One of two plates that carry a walking toy's spring motor. Datum: centre of the torso floor's top; x left, y back, z up, in mm. The inner face is at x = 11.

- Steel shafts turn here at (y, z), diameter: (-4, 23.5), 4; (5.19, 15.79), 1.5; (0, 7.71), 2.5; (-7.14, 5.11), 1.5; (-9.06, 12.26), 1.8. The first turns at 12 rpm and loads its bearing with up to 32 N; the third turns at 180 rpm.
- Four pillars end here in tangs 2.5 x 1.2, at (-4, 35.5), (-14.39, 17.5), (7.59, 26.61) and (11, 3.5). The long sides of the first three lie square to the line from the first shaft, that of the last lies level.
- A walking bar at x = 18.85 to 19.65 rocks and slides on a fulcrum at (6, 31) through a 4.2 wide slot, pushing fore and aft with up to 11 N if it is blocked.
- Floor: 0.4 thick, slots 3.3 x 0.8 at y = ±13; 6.5 N each.
- Torso inside: y within ±17.2.
- Spring and gears need oiling after assembly.
- 20,000 a year.

Steel shafts are to run straight in this plate, so it is brass, C260, 0.5 mm thick, in which steel pivots do not seize. The largest bearing load gives 32/(4 x 0.5) = 16 MPa, so it needs no bush. One progressive die punches every hole, which fixes the gear centres; the shafts get 0.1 mm of play.

The fulcrum is a strip of the same plate, 4 mm wide where the bar slides on it, bent outward 10.5 mm. The bar pushes against its edge, the stiff way: 11 N x 8 mm would give only 66 MPa even on a 4 mm deep section. At the bend, though, the same 88 N mm twists the strip. At 4 mm wide it would see 3 x 88/(4 x 0.5²) = 264 MPa in shear there, and half-hard C260 yields at about 200 MPa, so a blocked bar would twist the fulcrum out of true. The strip is therefore 8 mm wide (y = 4 to 12) from its root out to x = 17, which gives 132 MPa, and the plate's back edge stands at y = 12.8 at that root to carry it. The plate's corner is cut away round it to free the strip.

Two 3 mm tangs go through the floor and fold under it. Slots with 0.1 mm of play take the pillars, whose tangs are then spread.

Six 5 mm windows round the first shaft let oil onto the spring, and an 8 mm hole lower down reaches the gears.

CAD program (build123d, mm):

```python
"""Left plate. The spring is oiled through the windows round the first shaft.

Here x, y and z are the brief's y, z and x, and z = 0 is the middle of the plate's thickness, at the brief's x = 11.25.
The shafts and pillars are first placed from the ground, TORSO_Z below the torso floor's top.
"""

from math import acos, cos, degrees, radians, sin, tan
from build123d import *

TIN = 0.22
TAB_R = 0.15  # inside tabs and flaps
TIP_R = 0.8  # corners of tabs and flaps
TAB_W, TAB_L = 3, 2.2
TORSO_Z = 60
FLOOR_T = 0.4
KEY_Z = 83.5
KEY_Y = -4
PLATE_T = 0.5
PLATE_D = 33.5
PLATE_H = 38
PLATE_CORNER = 3
PLATE_TANG_Y = 13
PLATE_TOP = ((PLATE_D / 2, 6), (13, 30), (0, PLATE_H), (-9, PLATE_H), (-PLATE_D / 2, 20.5))  # its corners, from the back over to the front
OIL_HOLE = (7.5, 9.5)
OIL_HOLE_D = 8
PLATE_WINDOWS, PLATE_WINDOW_R, PLATE_WINDOW_D = 6, 6.6, 5
PILLAR_T = 1.2
GUARD_R = 12
GUARD_ANGLES = (90, 210, 15)
LOW_PILLAR = (11, 3.5)
TANG_W = 2.5
TANG_PLAY = 0.1
MODULE = 0.4
MAIN_TEETH, SECOND_PINION_TEETH = 50, 10
SECOND_TEETH, CRANK_PINION_TEETH = 36, 12
CRANK_TEETH, GOVERNOR_TEETH = 30, 8
SECOND_ANGLE, GOVERNOR_ANGLE, PALLET_ANGLE = -40, 200, 105  # seen from the shaft before
PIVOT_PLAY = 0.1
PIVOT_D = 1.5
PALLET_CENTRES = 7.4
STAFF_PIVOT_D = 1.8
JOURNAL_D = 4
CRANKSHAFT_D = 2.5
PEG_Y, PEG_Z, PEG_W, PEG_L, PEG_RELIEF = 6, 31, 4, 10.5, 1  # bent out of each motor plate, above the torso floor; the bar rocks and slides on it
PEG_ROOT_W, PEG_ROOT_L = 8, 5.75  # the peg is wider toward the back at its bend, which a blocked bar twists, and narrows short of the bar
MAIN_CENTRES = MODULE * (MAIN_TEETH + SECOND_PINION_TEETH) / 2
SECOND_CENTRES = MODULE * (SECOND_TEETH + CRANK_PINION_TEETH) / 2
CRANK_CENTRES = MODULE * (CRANK_TEETH + GOVERNOR_TEETH) / 2


def polar(radius, angle, centre=(0, 0)):
    return (centre[0] + radius * cos(radians(angle)), centre[1] + radius * sin(radians(angle)))


ARBOR = (KEY_Y, KEY_Z)  # the shafts, as y and z
SECOND = polar(MAIN_CENTRES, SECOND_ANGLE, ARBOR)
CRANK_ANGLE = -degrees(acos(-SECOND[0] / SECOND_CENTRES))  # puts the crankshaft over the legs
CRANK = polar(SECOND_CENTRES, CRANK_ANGLE, SECOND)
GOVERNOR = polar(CRANK_CENTRES, GOVERNOR_ANGLE, CRANK)
PALLET = polar(PALLET_CENTRES, PALLET_ANGLE, GOVERNOR)
PILLARS = [*((polar(GUARD_R, a, ARBOR), a + 90) for a in GUARD_ANGLES), ((LOW_PILLAR[0], TORSO_Z + LOW_PILLAR[1]), 0)]
SIGNS = (-1, 1)


def fold(plane, points, width, t=TIN, r=TAB_R, tip=TIP_R, unfold=0):
    """A bent strip whose middle runs through the points. Its last corners are round; unfold leaves so many of its last bends straight."""
    path = [Vector(p) for p in points]
    for _ in range(unfold):
        a, b, c = path[-3:]
        turn = radians((b - a).get_angle(c - b))
        path[-2:] = [b + (b - a).normalized() * ((c - b).length - (r + t / 2) * (2 * tan(turn / 2) - turn))]
    left = [Vector(0, 0, 1).cross(b - a).normalized() for a, b in zip(path, path[1:])]
    mitres = [left[0], *((m + n) / (1 + m.dot(n)) for m, n in zip(left, left[1:])), left[-1]]
    with BuildPart() as strip:
        with BuildSketch(plane):
            sides = {s: [p + m * s * t / 2 for p, m in zip(path, mitres)] for s in SIGNS}
            with BuildLine():
                Polyline(*sides[-1], *reversed(sides[1]), close=True)
            make_face()
            for k, (m, n) in enumerate(zip(left, left[1:]), 1):
                for s in SIGNS:
                    fillet(vertices().sort_by_distance(sides[s][k])[0], r if s * m.cross(n).Z > 0 else r + t)
        extrude(amount=width / 2, both=True)
        if tip:
            fillet([strip.edges().sort_by(lambda e: (e.center() - plane.from_local_coords(path[-1] + Vector(0, 0, s * width / 2))).length)[0] for s in SIGNS], tip)
    return strip.part


def motor_plate(side, arbor_d, folded):
    """Its origin is on the torso floor; the shafts run in its punched holes, and its peg is the walking bar's fulcrum."""
    peg_root = PEG_Z - PLATE_T / 2 - 2 * PLATE_T
    with BuildPart() as plate:
        with BuildSketch() as outline:
            Polygon((-PLATE_D / 2, 0), (PLATE_D / 2, 0), *PLATE_TOP, align=None)
            fillet(outline.vertices().filter_by(lambda v: v.Y > 0), PLATE_CORNER)
            fillet(outline.vertices().group_by(Axis.Y)[0], TIP_R)
            with Locations((PEG_Y - PEG_W / 2 - PEG_RELIEF, peg_root)):
                RectangleRounded(PLATE_D, PLATE_H, PEG_RELIEF, align=(Align.MIN, Align.MIN), mode=Mode.SUBTRACT)
            with Locations(OIL_HOLE):
                Circle(OIL_HOLE_D / 2, mode=Mode.SUBTRACT)
            with Locations((0, -TORSO_Z)):
                for at, d in ((ARBOR, arbor_d), (SECOND, PIVOT_D), (CRANK, CRANKSHAFT_D), (GOVERNOR, PIVOT_D), (PALLET, STAFF_PIVOT_D)):
                    with Locations(at):
                        Circle((d + PIVOT_PLAY) / 2, mode=Mode.SUBTRACT)
                for at, angle in PILLARS:
                    with Locations(at):
                        Rectangle(TANG_W + TANG_PLAY, PILLAR_T + TANG_PLAY, rotation=angle, mode=Mode.SUBTRACT)
        extrude(amount=PLATE_T / 2, both=True)
        add(fold(Plane.YZ.offset(PEG_Y), [(peg_root, 0), (PEG_Z, 0), (PEG_Z, side * PEG_L)], PEG_W, t=PLATE_T, r=PLATE_T))
        add(fold(Plane.YZ.offset(PEG_Y + PEG_ROOT_W / 2), [(peg_root, 0), (PEG_Z, 0), (PEG_Z, side * PEG_ROOT_L)], PEG_ROOT_W - PEG_W, t=PLATE_T, r=PLATE_T, tip=0))
        fillet(plate.edges().filter_by(Axis.Y).filter_by(lambda e: abs(e.center().Z - side * PEG_ROOT_L) < 1e-4), TIP_R)  # both corners of the step
        under = -FLOOR_T - PLATE_T / 2
        for s in SIGNS:
            add(fold(Plane.YZ.offset(s * PLATE_TANG_Y), [(0, 0), (under, 0), (under, side * TAB_L)], TAB_W, t=PLATE_T, r=PLATE_T / 2, unfold=not folded))
    return plate.part


folded = True

with BuildPart() as plate:
    add(motor_plate(1, JOURNAL_D, folded))
    with Locations((KEY_Y, KEY_Z - TORSO_Z)):
        with PolarLocations(PLATE_WINDOW_R, PLATE_WINDOWS):
            Hole(PLATE_WINDOW_D / 2)

result = plate.part
```
